The thrusters of an underwater vehicle run in both directions, so either end of the duct may be the inlet. Design the piece that finishes a duct's end.

- It seats on a flat metal face, the datum, with a bore of 122 mm that must continue smoothly.
- Behind the datum, 4 mm of a 173.9 mm diameter stand free to centre it. There the duct's outer shell ends, 184 mm across, and the outside should flow on from it.
- Six M4 threads in the datum face at radius 80 mm, equally spaced.
- Water may push or pull it with up to 150 N, half of one thruster's thrust.
- It meets seawater, sand, ropes and quaysides, and must be replaceable.
- Each vehicle has two ducts; at 40 vehicles a year that makes 160 pieces.

An inlet with a sharp edge would tear the flow off the wall, so the bore opens through a quarter circle of 17 mm radius. A second arc of 11.3 mm leads back to the outside, which then runs on to the shell's 184 mm. The ring stands 21 mm beyond its seat.

Acetal suits the place: it doesn't corrode, takes knocks and has no coating to chip. At 160 a year it is turned from tube, and a mill adds the screw holes.

A skirt 3.5 mm long with a 174.1 mm bore centres the ring on the metal, so the two 122 mm bores line up. A 4 mm skirt would fill the 4 mm behind the datum exactly, so a small error in length would land it on the shell and hold the ring off its seat. The shorter one leaves a gap of 0.5 mm to the shell.

The six screws sit in 8 mm counterbores on an 8 mm floor. Their heads end about 9 mm below the lip, where ropes can't catch them. At 150 N each screw carries only 25 N, so it is the tightening that loads the plastic under the heads. The 2 N m usual for a stainless M4 would pull about 2.5 kN and press the 23 mm² under a head with 110 MPa, which crushes acetal. Tighten them to 0.4 N m: that gives about 500 N each and 22 MPa, and clamps the ring with 3 kN at first. Acetal creeps, and shrinks more than the screws in cold water, so much of that fades. Set the screws with a removable threadlocker, or they may work loose.

The model, in OpenSCAD:

```openscad
// Nozzle ring. z runs outward along the duct from its middle; the seat, which is the brief's datum, lies at z = 54.

$fn = 192;

CLEAR = 4.5;  // M4
BARREL_END_R = 92;
BARREL_HALF = 50;
DUCT_HALF = 75;
DUCT_BORE_R = 61;
NOZZLE_SCREW_R = 80;
NOZZLE_SEAT = 62;
CARRIER_R = 87;
CARRIER_END = 54;
ARC_STEPS = 16;
eps = 0.1;

// Points of the clockwise arc of radius r from a to b, without a itself.
function arc(a, b, r) =
    let (
        d = b - a,
        half = norm(d) / 2,
        c = (a + b) / 2 + [d.y, -d.x] / norm(d) * sqrt(r * r - half * half),
        start = atan2(a.y - c.y, a.x - c.x),
        sweep = 2 * asin(half / r)
    )
    [for (i = [1 : ARC_STEPS])
        let (angle = start - sweep * i / ARC_STEPS)
        i == ARC_STEPS ? b : c + r * [cos(angle), sin(angle)]];

LIP_R = 78;
SKIRT_END = BARREL_HALF + 0.5;  // short of the shell, so that the ring lands on its seat
LIP = [LIP_R, DUCT_HALF];
THROAT = [DUCT_BORE_R, DUCT_HALF - 17];
SHOULDER = [89, DUCT_HALF - 9];

// Half section as (radius, z)
NOZZLE_INSIDE = concat([[DUCT_BORE_R, CARRIER_END], THROAT], arc(THROAT, LIP, 17));
NOZZLE_OUTSIDE = concat(arc(LIP, SHOULDER, 11.3), arc(SHOULDER, [BARREL_END_R, SKIRT_END], 300));
NOZZLE_PILOT = [[CARRIER_R + 0.05, SKIRT_END], [CARRIER_R + 0.05, CARRIER_END]];
NOZZLE_BORE = 8;

module nozzle_screws() {
    for (k = [0 : 5])
        rotate([0, 0, 30 + 60 * k])
            translate([NOZZLE_SCREW_R, 0, 0])
                children();
}

module counterbore_hole() {
    translate([0, 0, CARRIER_END - eps])
        cylinder(d = CLEAR, h = DUCT_HALF - CARRIER_END + eps, $fn = 48);
    translate([0, 0, NOZZLE_SEAT])
        cylinder(d = NOZZLE_BORE, h = DUCT_HALF - NOZZLE_SEAT + eps, $fn = 48);
}

difference() {
    rotate_extrude()
        polygon(concat(NOZZLE_INSIDE, NOZZLE_OUTSIDE, NOZZLE_PILOT));
    nozzle_screws() counterbore_hole();
}
```
